A quadcopter's video antenna, 10 g and pulling 0.8 N at full throttle, needs a flexible seat behind the body, leaning back, for either one SMA socket (6.35 mm thread, 8 mm hexagon) or the two antenna tubes of a digital transmitter, up to 6 mm across. Measured from the frame's centre and the underside of the top plate (y to the tail, z up, mm), it holds to two 5 mm columns at (±12.5, 77), which are free from z 0 down to -22; a battery plug fills the space just behind them, from y 80.2 back to 88.5 and down to z -11, 7.8 to each side and 12.7 at its two screws, which start at y 81.9, and the top plate ends at y 91. Each year 1,500 are fitted.

An antenna behind the body is hit in most crashes, so the seat is injection-moulded in TPU and gives way. Two sleeves 22 mm long, with 4.8 mm bores, grip the columns and resist tipping over their full length.

The shelf starts at y 88.9, just behind the plug, and slopes down at 30° once it is past the top plate. An antenna standing square on it therefore leans back by 30°. The shelf is 2.5 mm thick, which alone would droop in so soft a material. A rib runs from each sleeve, outside the plug, along the shelf's edge and round the socket, and a channel under the middle stiffens the slope.

The socket's hole is 6.5 mm. Round it the ribs stand 8.4 mm apart, so the 8 mm hexagon cannot turn while the antenna is screwed on. Two slanted tubes with 6 mm bores take the digital pair and splay them apart.

The part in FreeCAD (millimetres):

```python
"""Video antenna mount. Its top, z = 0, lies against the top plate; its shelf slopes so that the antennas lean back."""

import math
import FreeCAD as App
import Part
from FreeCAD import Vector

STANDOFF_L = 28  # the whole length of the columns; another part's sleeves take the lowest 6
REAR_SCREW = (12.5, 77)
WAIST = 22.5
STANDOFF_D = 5
SLEEVE_D, SLEEVE_BORE, SLEEVE_LEAD = 7.2, STANDOFF_D - 0.2, 0.4  # of the TPU pieces that are pushed over it and grip it
LOWER_SLEEVE_H = 6
UPPER_SLEEVE_H = STANDOFF_L - LOWER_SLEEVE_H
SHELF_FROM, SHELF_BEND, SHELF_END, SHELF_T, SHELF_SLOPE = 88.9, 92, 111, 2.5, 30
SHELF_HALF = [(14.6, SHELF_FROM, 0), (13.9, 95, 3), (10.6, 100.7, 4), (5.8, 104.2, 3), (5.1, SHELF_END, 1)]
RIM_HALF = [(15.6, 78, 0), (15.1, 88, 0), (14.1, 94.6, 0), (8.6, 98.3, 0), (6, 103.4, 0), (5.3, SHELF_END, 1)]  # a rib from each sleeve round the socket
RIM_ROOM_HALF = [(13, 78, 0), (13, 87, 0), (12.2, 94.6, 0), (5.3, 98.3, 0), (4.2, 100, 0), (4.2, 109, 1)]  # it keeps the socket's 8 mm hexagon from turning
RIM_ROOT_H, RIM_H, RIM_BEVEL = 10, 6.5, 1
SMA_Y, SMA_D = 105.4, 6.5  # SMA bulkhead socket, 1/4-36
TUBE_AT, TUBE_D, TUBE_BORE, TUBE_L, TUBE_LEAN, TUBE_SPREAD = (8.6, 95.8), 8.6, 6, 3.5, 24, 31  # for the two antennas of a digital transmitter
SPINE_W, SPINE_TO, SPINE_H, SPINE_WALL = 8, 99.2, 9, 1.4  # a channel that stiffens the shelf
SPINE_SLIT = (93.2, 6, 1)  # y, length, width


def strokes(corners):
    """Each corner as the points of its rounding (start, middle, end), or as one point if it is sharp."""
    points = [Vector(x, y, 0) for x, y, _ in corners]
    rounded = []
    for before, at, after, (_, _, radius) in zip(points[-1:] + points, points, points[1:] + points[:1], corners):
        if not radius:
            rounded.append((at,))
            continue
        back, on = (before - at).normalize(), (after - at).normalize()
        half = back.getAngle(on) / 2
        run, rise = radius / math.tan(half), radius / math.sin(half) - radius
        rounded.append((at + back * run, at + (back + on).normalize() * rise, at + on * run))
    return rounded


def outline(corners):
    """A face from corners (x, y, radius): straight sides, and tangent arcs between them."""
    bends = strokes(corners)
    edges = []
    for bend, following in zip(bends, bends[1:] + bends[:1]):
        if len(bend) == 3:
            edges.append(Part.Arc(*bend).toShape())
        edges.append(Part.LineSegment(bend[-1], following[0]).toShape())
    return Part.Face(Part.Wire(edges))


def across_x(corners):
    return [(-x, y, r) for x, y, r in reversed(corners)]


def whole(half):
    """A half outline with its mirror image across x."""
    return half + across_x([c for c in half if c[0]])


def pair(x, y):
    return [(x, y), (-x, y)]


def column(half):
    """A whole outline, extruded down from z = 0."""
    return outline(whole(half)).extrude(Vector(0, 0, -STANDOFF_L))


def side_prism(corners, reach):
    """A side view with corners (y, z, radius), extruded so far to each side of x = 0."""
    prism = outline(corners).extrude(Vector(0, 0, 2 * reach))
    prism.translate(Vector(0, 0, -reach))
    turn = App.Rotation(Vector(1, 1, 1), 120)  # x to y, y to z, z to x
    return prism.transformed(App.Placement(Vector(0, 0, 0), turn).toMatrix())


def sleeve_bore(length):
    """The room for a standoff, from its lead-in on z = 0 upward."""
    bore = Part.makeCylinder(SLEEVE_BORE / 2, length)
    lead = Part.makeCone(SLEEVE_BORE / 2 + SLEEVE_LEAD, SLEEVE_BORE / 2, SLEEVE_LEAD)
    return bore.fuse(lead).removeSplitter()


SHELF_FALL, SHELF_DEPTH = math.tan(math.radians(SHELF_SLOPE)), SHELF_T / math.cos(math.radians(SHELF_SLOPE))


def under_shelf(y, depth):
    """The corner (y, z) that lies so far under the shelf's upper face."""
    return y, -max(y - SHELF_BEND, 0) * SHELF_FALL - depth, 0


TUBE_PLACES = [
    App.Placement(
        Vector(x, *under_shelf(y, SHELF_DEPTH / 2)[:2]),
        App.Rotation(Vector(0, 0, 1), -math.copysign(TUBE_SPREAD, x)) * App.Rotation(Vector(1, 0, 0), -TUBE_LEAN),
    )
    for x, y in pair(*TUBE_AT)
]
SMA_PLACE = App.Placement(Vector(0, *under_shelf(SMA_Y, SHELF_DEPTH / 2)[:2]), App.Rotation(Vector(1, 0, 0), -SHELF_SLOPE))
ANTENNA_HOLES = [(place, TUBE_BORE, RIM_ROOT_H) for place in TUBE_PLACES] + [(SMA_PLACE, SMA_D, SHELF_T)]  # place, diameter, reach to each side

front, knee, inner = REAR_SCREW[1], SHELF_BEND + (RIM_ROOT_H - RIM_H) / SHELF_FALL, SPINE_TO - SPINE_WALL
top = [under_shelf(y, 0) for y in (SHELF_END, SHELF_BEND, front)]
shelf_side = top + [under_shelf(y, SHELF_DEPTH) for y in (front, SHELF_BEND, SHELF_END)]
rim_side = top + [under_shelf(front, RIM_ROOT_H), under_shelf(knee, RIM_H), under_shelf(SHELF_END - RIM_BEVEL, RIM_H), under_shelf(SHELF_END, SHELF_DEPTH)]
spine = [under_shelf(y, SHELF_DEPTH / 2) for y in (SPINE_TO, SHELF_BEND, SHELF_FROM)] + [under_shelf(SHELF_FROM, SPINE_H), (SPINE_TO, -SPINE_H, 0)]
channel = [under_shelf(y, SHELF_DEPTH) for y in (inner, SHELF_BEND, SHELF_FROM)] + [under_shelf(SHELF_FROM, SPINE_H), (inner, -SPINE_H, 0)]

rim = column(RIM_HALF).cut(column(RIM_ROOM_HALF)).common(side_prism(rim_side, WAIST))

mount = column(SHELF_HALF).common(side_prism(shelf_side, WAIST))
mount = mount.fuse(rim).removeSplitter()
mount = mount.fuse(side_prism(spine, SPINE_W / 2)).removeSplitter()
mount = mount.cut(side_prism(channel, SPINE_W / 2 - SPINE_WALL)).removeSplitter()
for place in TUBE_PLACES:
    mount = mount.fuse(Part.makeCylinder(TUBE_D / 2, TUBE_L).transformed(place.toMatrix()))
mount = mount.removeSplitter()
for place, d, reach in ANTENNA_HOLES:
    hole = Part.makeCylinder(d / 2, 2 * reach, Vector(0, 0, -reach))
    mount = mount.cut(hole.transformed(place.toMatrix()))

slit_y, slit_l, slit_w = SPINE_SLIT
r, low, high = slit_w / 2, slit_y - (slit_l - slit_w) / 2, slit_y + (slit_l - slit_w) / 2
slit = Part.Wire([
    Part.LineSegment(Vector(r, low, 0), Vector(r, high, 0)).toShape(),
    Part.Arc(Vector(r, high, 0), Vector(0, high + r, 0), Vector(-r, high, 0)).toShape(),
    Part.LineSegment(Vector(-r, high, 0), Vector(-r, low, 0)).toShape(),
    Part.Arc(Vector(-r, low, 0), Vector(0, low - r, 0), Vector(r, low, 0)).toShape(),
])
mount = mount.cut(Part.Face(slit).extrude(Vector(0, 0, -SPINE_H)))

for x, y in pair(*REAR_SCREW):
    foot = Vector(x, y, -UPPER_SLEEVE_H)
    mount = mount.fuse(Part.makeCylinder(SLEEVE_D / 2, UPPER_SLEEVE_H, foot)).removeSplitter()
    mount = mount.cut(sleeve_bore(UPPER_SLEEVE_H).translated(foot))

result = mount.removeSplitter()
Part.show(result)
```
